The arm's elbow is set plumb by pushing the foot of a steel strip sideways. We need the block that holds the pushing screw. The strip lies flat on the fork's cheek, is 50 mm wide and 20 thick, and has one block on each side. Measured from the strip's centreline, the cheek has two M8 threads at 52 mm, 40 mm apart along the strip, through its 20 mm thickness. The screw is an M10 set screw, 40 mm long, and should press on the middle of the strip's edge. It carries up to 1.8 kN with the arm loaded at full reach. Where the screw bears, the strip moves up to 5 mm each way. Four per arm, 240 a year.

The push must meet the strip's edge at half its thickness, so the M10 thread runs across the block 10 mm above the cheek. The block is 20 mm wide, which gives two diameters of thread. Centred on the cheek's threads it starts 17 mm from the strip, well beyond its 5 mm of movement. In mid-position the 40 mm screw reaches the strip and stands out 3 mm behind.

Two 9 mm holes, 40 mm apart, take M8 screws on either side of the thread, with 10.5 mm of steel between. Two well-tightened M8 screws hold about 4.8 kN by friction, against 1.8 kN. A length of 60 mm leaves 5.5 mm outside each hole, and a height of 22 mm just tops the strip.

The block is cut by laser from 20 mm S235 plate, lying on its side, so the plate gives the width. Then it is drilled, tapped and zinc plated.

CAD program (build123d, mm):

```python
"""Levelling block."""

from build123d import *

STRIP_T = 20
BLOCK_W = 20
BLOCK_L = 60
BLOCK_T = 22
BLOCK_PITCH = 40
CLEAR = {4: 4.5, 5: 5.5, 6: 6.6, 8: 9, 10: 11, 12: 13.5, 16: 17.5}
UP, DOWN = (Align.CENTER, Align.CENTER, Align.MIN), (Align.CENTER, Align.CENTER, Align.MAX)
X = Vector(1, 0, 0)
CUT = Mode.SUBTRACT


def facing(x, y, z, way):
    """A place whose z axis points along way."""
    return Location(Plane((x, y, z), z_dir=way))


def bore(d, depth):
    """A flat-bottomed or through hole, down from the current places."""
    Cylinder(d / 2, depth, align=DOWN, mode=CUT)


with BuildPart() as p:
    Box(BLOCK_W, BLOCK_L, BLOCK_T, align=UP)
    with Locations((0, 0, BLOCK_T)), GridLocations(0, BLOCK_PITCH, 1, 2):
        bore(CLEAR[8], BLOCK_T)
    with Locations(facing(BLOCK_W / 2, 0, STRIP_T / 2, X)):
        bore(10, BLOCK_W)

result = p.part
```
